Please design the main deck of a small guarded quadcopter; 50 a year. Datum: craft centre, x and y in mm.

Four motors hang below at (±51.3, ±51.3). Each has an 18 mm base with four M2 threads, 3 deep, on a 12 mm circle, in line with x and y. The shaft end stands 0.5 proud of the base. Each rotor lifts 2.4 N and sweeps a radius of 38.

Tapped M3 posts meet the underside at (±83.5, ±83.5), (±83.5, ±19.5) and (±19.5, ±83.5). Boards hang from M3 on a 30.5 square. A pack 34 wide lies flat over the centre, held by a strap 20 x 1.4 that passes under the deck. A 15.6 x 8.1 power plug must pass near x = -42, and three thin wires near y = 40.

The deck also guards the propellers: a 353 g craft meets walls at 1 m/s outdoors. Overall width 220 at most.

The deck must be stiff at the motors and forgiving at the rim, so I rout it from 3 mm PA6, which bends before it cracks.

Each rotor gets a ring 80 inside and 88 outside, 2 mm clear of the blades, drawn out to its three posts. A 20 mm pad carries the motor on an 11 mm arm and two 4 mm spokes. The full 2.4 N on the arm alone gives 2.4 x 40 / 16.5 = 5.8 MPa.

Seats 1 mm deep take the motor screws' washers: an M2 x 5 with a 0.3 washer then has 2.7 mm in the base. A 0.9 mm relief clears the shaft end. The board screws are countersunk so that the pack lies flat.

The strap slots leave 34 mm between them, and the plug has a 17.5 x 9.5 slot. Slot edges are broken by 0.6 to spare strap and wires. The reliefs and the slots' lower edges are on the underside, which takes a second set-up.

CAD program (FreeCAD, mm):

```python
"""Upper plate."""

import math
import FreeCAD as App
import Part
from FreeCAD import Vector

DIAGONAL = 145
MOTOR_XY = DIAGONAL / 2 * math.cos(math.radians(45))
PLATE_T = 3
RING_IN, RING_OUT = 40, 44
POST_OUT, POST_IN = 83.5, 19.5
CORNER_BOSS_R, SIDE_BOSS_R = 5, 4.5
WEB_EDGE = 86
BLEND_R = 2
EDGE_BREAK, SLOT_BREAK = 0.3, 0.6
M3_CLEAR, M2_CLEAR = 3.4, 2.4
M3_SINK = 6.8  # ISO 10642 head
M3_SEAT, M2_SEAT, SEAT_DEPTH = 6.2, 5.3, 1  # flat seats for the posts' button heads and the motor screws' washers
PAD_R, ARM_W, SPOKE_W, SPOKE_ANGLE = 10, 11, 4, 122
MOTOR_PCD = 12  # four M2, the usual pattern of 1306 motors
RELIEF_D, RELIEF_H = 6, 0.9  # room for the shaft's end
WEB_HOLE_D, WEB_HOLE_AT = 16, 69
SMALL_HOLE_D, SMALL_HOLE_AT = 8, 53
STACK = 30.5  # the 30.5 mm square of 36 mm flight stacks
STRAP_SLOT, STRAP_SLOT_AT = (22.4, 3.4), 18.7  # the pack stands between the slots, and narrows neither
POWER_SLOT, POWER_SLOT_AT = (17.5, 9.5), -42.5  # the XT60 power plug passes it before a radio receiver is tied on top of the deck, over the slot's outer 7 mm
VIDEO_SLOT, VIDEO_SLOT_AT = (8, 5), 40
POSTS = [(sx * a, sy * b) for sx in (-1, 1) for sy in (-1, 1) for a, b in ((POST_OUT, POST_OUT), (POST_OUT, POST_IN), (POST_IN, POST_OUT))]
STACK_HOLES = [(sx * STACK / 2, sy * STACK / 2) for sx in (-1, 1) for sy in (-1, 1)]
ROTORS = [("rear right", -1, 1, -1, 115), ("front right", -1, -1, 1, -40), ("front left", 1, -1, -1, 240), ("rear left", 1, 1, 1, 20)]


def polar(r, angle, centre=(0, 0)):
    return (centre[0] + r * math.cos(math.radians(angle)), centre[1] + r * math.sin(math.radians(angle)))


def inward(sx, sy):
    """The angle of a motor's arm, from the motor toward the middle."""
    return math.degrees(math.atan2(-sy, -sx))


def cylinder(d, h, at, z=0):
    return Part.makeCylinder(d / 2, h, Vector(at[0], at[1], z))


def upright_edges(shape):
    return [e for e in shape.Edges if abs(e.CenterOfMass.z - PLATE_T / 2) < 0.01]


def arc_prism(arcs):
    """A plate bounded by arcs (centre, radius, first angle, last angle), with straight lines across the gaps."""
    edges = []
    for k, (centre, r, first, last) in enumerate(arcs):
        start, middle, end = [Vector(*polar(r, angle, centre), 0) for angle in (first, (first + last) / 2, last)]
        edges.append(Part.Arc(start, middle, end).toShape())
        next_centre, next_r, next_first, _ = arcs[(k + 1) % len(arcs)]
        next_start = Vector(*polar(next_r, next_first, next_centre), 0)
        if end.distanceToPoint(next_start) > 1e-6:
            edges.append(Part.LineSegment(end, next_start).toShape())
    return Part.Face(Part.Wire(edges)).extrude(Vector(0, 0, PLATE_T))


def plate_outline():
    """Four guard rings, each drawn out to its three posts, joined by webs."""
    motor, side, corner = (MOTOR_XY, MOTOR_XY), (POST_OUT, POST_IN), (POST_OUT, POST_OUT)

    # the directions in which the straight flanks touch both ring and boss
    way = math.degrees(math.atan2(side[1] - motor[1], side[0] - motor[0]))
    side_touch = way + math.degrees(math.acos((RING_OUT - SIDE_BOSS_R) / math.dist(side, motor)))
    corner_touch = 45 - math.degrees(math.acos((RING_OUT - CORNER_BOSS_R) / math.dist(corner, motor)))

    # the blend between the web's edge and the side boss
    dx = WEB_EDGE + BLEND_R - POST_OUT
    dy = -math.sqrt((SIDE_BOSS_R + BLEND_R) ** 2 - dx ** 2)
    blend = (POST_OUT + dx, POST_IN + dy)
    blend_touch = math.degrees(math.atan2(dy, dx))

    half = [
        (blend, BLEND_R, 180, 180 + blend_touch),
        (side, SIDE_BOSS_R, blend_touch, side_touch),
        (motor, RING_OUT, side_touch, corner_touch),
    ]
    quarter = half + [(corner, CORNER_BOSS_R, corner_touch, 90 - corner_touch)]
    quarter += [((y, x), r, 90 - last, 90 - first) for (x, y), r, first, last in reversed(half)]
    arcs = []
    for _ in range(4):
        arcs += quarter
        quarter = [((-y, x), r, first + 90, last + 90) for (x, y), r, first, last in quarter]
    return arc_prism(arcs)


def ring_windows():
    """The three openings round a motor pad; the arm lies along +x."""
    windows = Part.makeCylinder(RING_IN, PLATE_T).cut(Part.makeCylinder(PAD_R, PLATE_T))
    for angle, width in ((0, ARM_W), (SPOKE_ANGLE, SPOKE_W), (-SPOKE_ANGLE, SPOKE_W)):
        arm = Part.makeBox(RING_OUT, width, PLATE_T, Vector(0, -width / 2, 0))
        arm.rotate(Vector(0, 0, 0), Vector(0, 0, 1), angle)
        windows = windows.cut(arm)
    return windows.makeFillet(BLEND_R, upright_edges(windows))


def round_slot(length, width, centre, angle):
    reach = (length - width) / 2
    return arc_prism([(polar(reach, a, centre), width / 2, a - 90, a + 90) for a in (angle, angle + 180)])


def deck_slots():
    """For the strap, the battery leads and the transmitter's lead."""
    slots = [round_slot(*STRAP_SLOT, (x, 0), 90) for x in (-STRAP_SLOT_AT, STRAP_SLOT_AT)]
    length, width = POWER_SLOT
    power = Part.makeBox(length, width, PLATE_T, Vector(POWER_SLOT_AT - length / 2, -width / 2, 0))
    slots.append(power.makeFillet(BLEND_R, upright_edges(power)))
    slots.append(round_slot(*VIDEO_SLOT, (0, VIDEO_SLOT_AT), 0))
    return slots


MOTOR_AXES = [(sx * MOTOR_XY, sy * MOTOR_XY) for _, sx, sy, _, _ in ROTORS]
MOTOR_HOLES = [polar(MOTOR_PCD / 2, 90 * k, axis) for axis in MOTOR_AXES for k in range(4)]
DECK_HOLES = [polar(SMALL_HOLE_AT, angle) for angle in (-90, 0, 90)]  # the power slot stands in place of the fourth

plate, windows, slots = plate_outline(), ring_windows(), deck_slots()
for _, sx, sy, _, _ in ROTORS:
    opening = windows.copy()
    opening.rotate(Vector(0, 0, 0), Vector(0, 0, 1), inward(sx, sy))
    opening.translate(Vector(sx * MOTOR_XY, sy * MOTOR_XY, 0))
    plate = plate.cut(opening)
holes = [cylinder(WEB_HOLE_D, PLATE_T, polar(WEB_HOLE_AT, 90 * k)) for k in range(4)]
holes += [cylinder(SMALL_HOLE_D, PLATE_T, at) for at in DECK_HOLES]
plate = plate.cut(holes)
plate = plate.makeChamfer(EDGE_BREAK, [e for e in plate.Edges if e.CenterOfMass.z > PLATE_T - 0.01])

# the slots are broken on both sides
plate = plate.cut(slots)
rims = [e.CenterOfMass for slot in slots for e in slot.Edges if abs(e.CenterOfMass.z - PLATE_T / 2) > 1]
plate = plate.makeChamfer(SLOT_BREAK, [e for e in plate.Edges if any(e.CenterOfMass.distanceToPoint(rim) < 0.001 for rim in rims)])

holes = []
for places, clear, seat in ((POSTS, M3_CLEAR, M3_SEAT), (MOTOR_HOLES, M2_CLEAR, M2_SEAT)):
    for at in places:
        holes.append(cylinder(clear, PLATE_T, at))
        holes.append(cylinder(seat, SEAT_DEPTH, at, PLATE_T - SEAT_DEPTH))
sink_depth = (M3_SINK - M3_CLEAR) / 2  # 90 degree head
for x, y in STACK_HOLES:
    holes.append(cylinder(M3_CLEAR, PLATE_T, (x, y)))
    holes.append(Part.makeCone(M3_CLEAR / 2, M3_SINK / 2, sink_depth, Vector(x, y, PLATE_T - sink_depth)))
holes += [cylinder(RELIEF_D, RELIEF_H, axis) for axis in MOTOR_AXES]

result = plate.cut(holes)
Part.show(result)
```
